This part joins a robot's shoulder motor to its reducer and drops into the base as one unit with the motor; the reducer follows from above. Datum: the shoulder axis and the base's top face; angles run anticlockwise from above.

- **Base:** a Ø100 bore, 10 mm deep, with a Ø81 opening below. Six M4 threads on Ø90 from 30°, and a 4.02 mm pin hole on Ø90 at -15°.
- **Reducer, above, mounting face level with the datum:** Ø93 flange, Ø56 pilot 3 mm high, six M5 screws on Ø82 from 0°, a 4.02 mm pin hole on Ø82 at 15°. Its O-ring seals on the face just outside Ø58.
- **Motor adapter, below, face 10 mm under the datum:** Ø80, with a Ø50 spigot 3 mm high and four M5 screws on Ø70 from 45°.
- **Pins, one down into the base and one up into the reducer:** 4 mm, with a round shank 5 mm long and a diamond head that sets the angle and leaves the centring to the round fits.

The motor's Ø32 hub turns through the middle. Peak torque is 56 N m, with 64 N m of tilting. Motor and reducer must share one axis after every rebuild. 100 a year.

The three neighbours all centre on one axis, so the part is a turned disc of 6061-T6, 10 mm thick and Ø99.96, an easy fit in the base's bore.

A Ø50 bore right through takes the adapter's spigot and clears the hub. A Ø56 seat, 3.5 mm deep, takes the reducer's 3 mm pilot. Turning leaves stock in both. They are finished on the mill in the same set-up that reams the pin holes, so pilots and pins agree. The pin holes are 3.97 mm and grip 4 mm pins.

The reducer's flange overlaps the six M4 screws that hold the disc down. Their heads therefore sink 4.5 mm, half a millimetre under the face. At 56 N m they share 56 / 0.045 = 1,240 N, about 210 N each, by friction.

The M5 holes are tapped through the full 10 mm. The chamfer of the upper seat ends at Ø57, inside the O-ring.

The model, in CadQuery:

```python
"""Motor seat."""

import math
import cadquery as cq

FIT = 0.04
LEAD_IN = 0.5
DOWEL_PRESS = 3.97  # reamed hole that grips the dowel's shank, so that its head keeps its angle
SEAT_D = 100
SEAT_T = 10
SEAT_PCD = 90
SEAT_SINK = 4.5
REDUCER_SEAT = 3.5
FLANGE_60 = (60, 50, 3, 70, 7, 5, 30)
SIZE_20 = dict(flange=93, pcd=82, screw=5, pilot=56, teeth=51, bearing=72, race=58, length=30, out_pcd=32, out_n=8, out_screw=6, out_dowel=49, spigot=14, ring=58, collar=32, neck=18, hub_pcd=25)
DOWEL_ANGLE = 15
EDGE_BREAK = 0.4
CLEAR = {2.5: 2.9, 3: 3.4, 4: 4.5, 5: 5.5, 6: 6.6, 8: 9}
COUNTERBORE = {2.5: 5, 3: 6, 4: 7.5, 5: 9, 6: 11}


def ring_of(d, count, start=0):
    return at_angles(d, [start + k * 360 / count for k in range(count)])


def at_angles(d, angles):
    return [(d / 2 * math.cos(math.radians(a)), d / 2 * math.sin(math.radians(a))) for a in angles]


def ring_dowel(unit, hand=1):
    """Place of the dowel in the reducer's flange; a hand of -1 would mirror it, which this part does not need."""
    return at_angles(unit["pcd"], [hand * DOWEL_ANGLE])


BIG_SERVO_HOLES = ring_of(FLANGE_60[3], 4, 45)
SEAT_SCREWS, SEAT_DOWEL = ring_of(SEAT_PCD, 6, 30), at_angles(SEAT_PCD, [-DOWEL_ANGLE])


def make_motor_seat():
    """Carries the shoulder's servo below and its reducer above, in seats that are bored in the set-up of its dowel holes; z = 0 is its underside, 10 mm below the base's top face"""
    r = (SEAT_D - FIT) / 2
    plate = (
        cq.Workplane("XY")
        .circle(r)
        .extrude(SEAT_T)
        .faces("<Z").edges().chamfer(LEAD_IN)
        .faces(">Z").edges().chamfer(EDGE_BREAK)
    )
    # bored seats with their lead-ins
    plate = (
        plate.faces(">Z").workplane()
        .cboreHole(FLANGE_60[1], SIZE_20["pilot"], REDUCER_SEAT)
        .faces("<Z").edges(cq.selectors.RadiusNthSelector(0)).chamfer(LEAD_IN)
        .faces(">Z").edges(cq.selectors.RadiusNthSelector(0)).chamfer(LEAD_IN)
    )
    return (
        plate.faces(">Z").workplane(origin=(0, 0, SEAT_T))
        .pushPoints(BIG_SERVO_HOLES + ring_of(SIZE_20["pcd"], 6))
        .hole(5)
        .faces(">Z").workplane(origin=(0, 0, SEAT_T))
        .pushPoints(SEAT_SCREWS)
        .cboreHole(CLEAR[4], COUNTERBORE[4], SEAT_SINK)
        .faces(">Z").workplane(origin=(0, 0, SEAT_T))
        .pushPoints(SEAT_DOWEL + ring_dowel(SIZE_20))
        .hole(DOWEL_PRESS)
    )


result = make_motor_seat()
```
